In a spinning tool, one motor has to turn ten spindles at 1,000 rpm in the same direction, and this gear links them. The spindles stand on a 160 mm circle round it, each with an 18-tooth pinion of module 2. The gear runs on a fixed 8 mm steel pin in the middle of a closed chamber, 212 mm across and 11 mm high. The motor gives 0.2 N m, 0.6 at its peak. Four M6 countersunk screws on a 50 mm circle, with heads of 13.4 mm, lie under the gear and must be reached with it in place. Food powder is close by, so it should run without grease. We need 30 a year.

The centre distance is 80 mm and a pinion takes 18 of it, so the pitch radius is 62 mm: 62 teeth of module 2. The gear turns at 1,000 × 18 / 62 = 290 rpm.

The peak tooth force is 0.6 / 0.018 = 33 N, which is little for teeth 10 mm wide. That lets me use acetal, which is light and runs dry on the steel pin; the bore is 8.1 mm. A width of 10 mm leaves 1 mm of play in the chamber, so floor and lid keep the gear in place without a retaining ring.

Four 14 mm holes on the 50 mm circle let the screw heads and the key through once the gear is turned into line. They end 27 mm inside the tooth roots, so the rim stays solid. The blank is turned, reamed and drilled, then the teeth are hobbed, since a mould would never pay at 30 a year. Each tooth is thinned by 0.2 mm for backlash, which gives the plastic room to grow.

The model, in build123d:

```python
"""Idler."""

import math
from build123d import *

def sin(angle):
    return math.sin(math.radians(angle))


def cos(angle):
    return math.cos(math.radians(angle))


def polar(r, angle):
    return r * cos(angle), r * sin(angle)


def circle(d, count, start=0.0):
    """Places on a bolt circle."""
    return [polar(d / 2, start + 360 * k / count) for k in range(count)]


FLANGE_PCD = 50
MODULE = 2
IDLER_TEETH = 62
BACKLASH = 0.2
GEAR_W = 10
IDLER_BORE = 8.1  # runs on an 8 mm dowel
KEY_HOLE = 14  # the tool's four screws pass through the idler
UP = (Align.CENTER, Align.CENTER, Align.MIN)
CENTRE = ((0, 0),)


def peg(d, z0, z1, spots=CENTRE, on=Plane.XY, mode=Mode.ADD):
    """Cylinders from z0 to z1 above a plane."""
    with Locations(*[on.location * Pos(x, y, min(z0, z1)) for x, y in spots]):
        Cylinder(d / 2, abs(z1 - z0), align=UP, mode=mode)


def bore(d, z0, z1, spots=CENTRE, on=Plane.XY):
    peg(d, z0, z1, spots, on, Mode.SUBTRACT)


def involute(module, teeth, backlash):
    """The outline of a spur gear of 20 degrees, with a tooth on +x."""
    pitch, base = module * teeth / 2, module * teeth / 2 * cos(20)
    root, tip, step = pitch - 1.25 * module, pitch + module, 360 / teeth

    def half(r):
        pressure = math.acos(min(base / r, 1))
        return math.degrees((math.pi * module / 2 - backlash) / (2 * pitch) + math.tan(math.radians(20)) - math.radians(20) - math.tan(pressure) + pressure)
    radii = [max(base, root) + (tip - max(base, root)) * k / 4 for k in range(5)]
    with BuildSketch(mode=Mode.PRIVATE) as gear:
        with BuildLine():
            for k in range(teeth):
                for side in (-1, 1):
                    Spline(*[polar(r, k * step + side * half(r)) for r in radii])
                    if base > root:
                        Line(polar(root, k * step + side * half(base)), polar(base, k * step + side * half(base)))
                RadiusArc(polar(tip, k * step + half(tip)), polar(tip, k * step - half(tip)), tip)
                RadiusArc(polar(root, (k + 1) * step - half(radii[0])), polar(root, k * step + half(radii[0])), root)
        make_face()
    return gear.sketch


FLANGE_HOLES = circle(FLANGE_PCD, 4, 45)

with BuildPart() as gear:
    extrude(involute(MODULE, IDLER_TEETH, BACKLASH), amount=GEAR_W, dir=(0, 0, 1))
    bore(IDLER_BORE, 0, GEAR_W)
    bore(KEY_HOLE, 0, GEAR_W, FLANGE_HOLES)

result = gear.part
```
